The shaft of a small demonstration motor carries a magnet rotor between two bearings and a propeller out in front. Students will knock the propeller.

Distances run from the rotor's middle.
- Bearings: 3 mm bore, each occupying 15.5 to 19.5 mm, front and rear. The shaft slides through them at assembly.
- Rotor hub: 11 mm long, centred, bonded and held by one M3 set screw at its middle.
- Sleeves: one on each side of the hub, 9.9 mm long with a 3.1 mm bore, butted against it and bonded to the shaft. They meet the bearings' inner rings and keep the shaft in place lengthwise, with 0.2 mm of end float in all.
- Propeller adapter: a collet for a 3 mm shaft, its mouth 40 mm in front, its bore 10 deep.
- Rear: the shaft must end inside a cover whose outer face is at 28.5 mm.
- Loads: 20 N sideways at 52 mm in front; at most 0.02 Nm of torque and 2,700 rpm.
- Dry classroom; 1,000 a year.

A knock on the propeller governs this part. 20 N acts 32.5 mm from the front bearing's face, and 650 Nmm on a 3 mm shaft is about 250 MPa. Soft 304 yields at about 210 MPa and would take a bend, so I use 420 stainless, hardened to 50 HRC.

It has one diameter throughout, 2.99 mm, so it can be ground centreless and slides through both bearings. Both ends are chamfered 0.3 mm to lead it in.

The length is 72 mm. In front, 9 mm enters the collet and stops 1 mm short of its bottom. At the rear the shaft ends 3.5 mm past the bearing, well inside the cover.

A flat 6 mm long and 0.3 deep lies under the set screw. It takes the torque, and any mark the screw leaves stays below the running diameter. It's milled before hardening.

The part in CadQuery (millimetres):

```python
"""Shaft, along Z from its front end at 0 towards the rear; the rotor's middle is at Z = 49 (-shaft_x)."""

import cadquery as cq

shaft_d, shaft_l, shaft_x, shaft_chamfer = 3, 72, -49, 0.3
shaft_play, flat_l, flat_depth = 0.01, 6, 0.3  # it slides through its bearings

flat = cq.Workplane("XY").box(shaft_d, shaft_d, flat_l).translate(
    (shaft_d - flat_depth, 0, -shaft_x)
)

shaft = (
    cq.Workplane("XY")
    .circle((shaft_d - shaft_play) / 2)
    .extrude(shaft_l)
    .edges("%CIRCLE")
    .chamfer(shaft_chamfer)
    .cut(flat)
)

result = shaft
```
